We need a carrier for a conduit clamp near the top of a robot's lower arm. The difficulty is what lies in between: a cable harness and the clip that holds it.

The arm's outer face is flat, with two M8 threads 100 mm apart across it. Datum is the point midway between them, on the face. A 56 mm channel runs up the arm through the datum, with the harness below the surface.

- Harness clip: centred 176 up the arm, 32 long, 104 wide and 45 high. Leave it free.
- Clamp seat: parallel to the face, 84 above it. Its centre is 234 up the arm and 74 towards the rear, with two M8 screws 48 apart across the arm. The conduit runs 44 above the seat.

The conduit tugs with 100 N in any direction. Some 50 a year.

The seat is parallel to the arm's face but 84 mm higher, with the clip in the way. A ramp solves both. I bend a 5 mm S235 sheet up by 26° and, 176 mm further on, back by 26°. The ramp passes about 19 mm above the clip.

The foot bridges the cable channel and takes an M8 screw on each side of it. Beyond the second bend the sheet runs on as a tab under the clamp, towards the rear.

A large window opens the ramp and leaves a 26 mm strip on each side. These strips are the weak place. The clamp sits near the rear one, which takes about 84 % of the load. At the window's lower end, a slanting tug on the conduit has a lever of √(181² + 114²) = 214 mm. That gives 0.84 × 100 × 214 / (26 × 5² / 6) = 166 MPa, against a yield of 235.

Laser and press brake make it without special tools, which fits 50 a year.

CAD program (CadQuery, mm):

```python
"""High bracket.

The origin lies on the arm's face at the foot's lower edge, 14 below the brief's datum: x runs up the arm, y to the front and z away from the face.
"""

import math
import cadquery as cq

CLEAR = {3: 3.4, 4: 4.5, 5: 5.5, 6: 6.6, 8: 9, 10: 11, 12: 13.5, 16: 17.5, 20: 22}
CLAMP_SCREWS = 24
THICK = 5
INNER = 6
OUTER = INNER + THICK
FOOT = 40
SLOPE = 176
ANGLE = 26
SPAN = (-112, 66)


def polar(radius, angle, centre=(0, 0)):
    return (centre[0] + radius * math.cos(math.radians(angle)),
            centre[1] + radius * math.sin(math.radians(angle)))


CLAMP_POINTS = [(-CLAMP_SCREWS, 0), (CLAMP_SCREWS, 0)]
HIGH_BRACKET_POINTS = [(14, -50), (14, 50)]
HIGH_CLAMP_AT = (42, -74)

# Centres of the two bends, in x and z
low = (FOOT, OUTER)
high = polar(SLOPE, ANGLE, polar(OUTER + INNER, ANGLE - 90, low))
head_x, head_z = high[0], high[1] + INNER

# Foot, slope and both bends
strip = (
    cq.Workplane("XZ", origin=(0, SPAN[1], 0))
    .moveTo(0, 0)
    .lineTo(FOOT, 0)
    .threePointArc(polar(OUTER, ANGLE / 2 - 90, low), polar(OUTER, ANGLE - 90, low))
    .lineTo(*polar(INNER, ANGLE + 90, high))
    .threePointArc(polar(INNER, ANGLE / 2 + 90, high), (head_x, head_z))
    .lineTo(head_x, head_z + THICK)
    .threePointArc(polar(OUTER, ANGLE / 2 + 90, high), polar(OUTER, ANGLE + 90, high))
    .lineTo(*polar(INNER, ANGLE - 90, low))
    .threePointArc(polar(INNER, ANGLE / 2 - 90, low), (FOOT, THICK))
    .lineTo(0, THICK)
    .close()
    .extrude(SPAN[1] - SPAN[0])
    .copyWorkplane(cq.Workplane("XY", origin=(0, 0, THICK)))
    .pushPoints(HIGH_BRACKET_POINTS)
    .hole(CLEAR[8])
)

# Window in the slope
along = polar(1, ANGLE)
start = polar(OUTER, ANGLE - 90, low)
slope = cq.Plane(
    origin=(start[0], 0, start[1]),
    xDir=(along[0], 0, along[1]),
    normal=(-along[1], 0, along[0]),
)
window = (
    cq.Workplane(slope)
    .center(88, -23)
    .placeSketch(cq.Sketch().rect(128, 126).vertices().fillet(8))
    .extrude(2 * THICK, both=True)
)

# Head with the clamp's holes
head = (
    cq.Workplane("XY")
    .polyline([(0, -112), (62, -112), (62, -36), (24, 0), (24, 66), (0, 66)])
    .close()
    .extrude(THICK)
    .edges("|Z").edges(">>Y[1] or >>Y[2]").fillet(10)
    .edges("|Z").edges("(<Y or >Y) and (not <X)").fillet(6)
    .faces(">Z").workplane(origin=(0, 0, 0))
    .pushPoints([(HIGH_CLAMP_AT[0], HIGH_CLAMP_AT[1] + u) for u, _ in CLAMP_POINTS])
    .hole(CLEAR[8])
    .translate((head_x, 0, head_z))
)

result = strip.cut(window).union(head)
```
